On a router's moving head, dusty air rises through a rectangular duct and must turn sideways into a round outlet tube of 80 mm diameter. This part forms the front and top of the turning chamber. Origin: the back edge of the duct's open top, y forward, z up. The duct is 80 deep in y. The outlet points forward, its axis at z 125. Two flat end plates, 86 mm apart, close the sides, and a flat back plate stands at y 0. A small post for a light cable chain is welded on top. Chips strike the inside, and mass on the head should stay low. One per machine, 30 a year.

One folded strip can make both front and top, which saves a seam where chips strike. I cut it from 2 mm DC01, 86 wide to fit between the end plates, and bend it twice.

From the duct's edge at y 80 it slopes out to y 105 over 42 of height. The chamber is then deeper than the duct, so the air has room to turn, and the slope is steep enough for chips to slide back. Next it rises straight to z 205 and folds back to y 0.

The outlet hole is 80.2, centred at z 125, with at least 35 mm of flat to the bends above and below. Beside it only 2.9 mm of sheet remain. That is acceptable because the end plates are welded along those edges.

CAD program (CadQuery, mm):

```python
"""Plenum wall, drawn where it stands in the machine: the brief's origin lies at y -10, z 1425."""

import math
import cadquery as cq

SHEET = 2
HOSE_D = 80
DUCT_X, DUCT_Y, DUCT_TOP = (2000, 2090), (-10, 70), 1425
PLENUM_FOLD = [(DUCT_Y[1], DUCT_TOP), (95, 1467), (95, 1630), (DUCT_Y[0], 1630)]
PLENUM_OUTLET_Z = 1550

# Bent sheet: the fold runs along the outer face, and the metal lies on its left.
(foot_y, foot_z), (wall_y, bend_z), (_, top_z), (end_y, _) = PLENUM_FOLD
lean = math.atan2(wall_y - foot_y, bend_z - foot_z)
inner_y = wall_y - SHEET
inner_face = [
    (end_y, top_z - SHEET),
    (inner_y, top_z - SHEET),
    (inner_y, bend_z + SHEET * math.tan(lean / 2)),
    (foot_y - SHEET * math.cos(lean), foot_z + SHEET * math.sin(lean)),
]

wall = (
    cq.Workplane("YZ")
    .workplane(offset=DUCT_X[0] + SHEET)
    .polyline(PLENUM_FOLD + inner_face)
    .close()
    .extrude(DUCT_X[1] - DUCT_X[0] - 2 * SHEET)
)
wall = wall.edges("|X").filter(lambda e: abs(e.Center().y - inner_y) < 1e-4).fillet(SHEET)
wall = wall.edges("|X and >Y").fillet(2 * SHEET)

outlet = (
    cq.Workplane("XZ", origin=(0, wall_y, 0))
    .center((DUCT_X[0] + DUCT_X[1]) / 2, PLENUM_OUTLET_Z)
    .circle((HOSE_D + 0.2) / 2)
    .extrude(SHEET)
)

result = wall.cut(outlet)
```
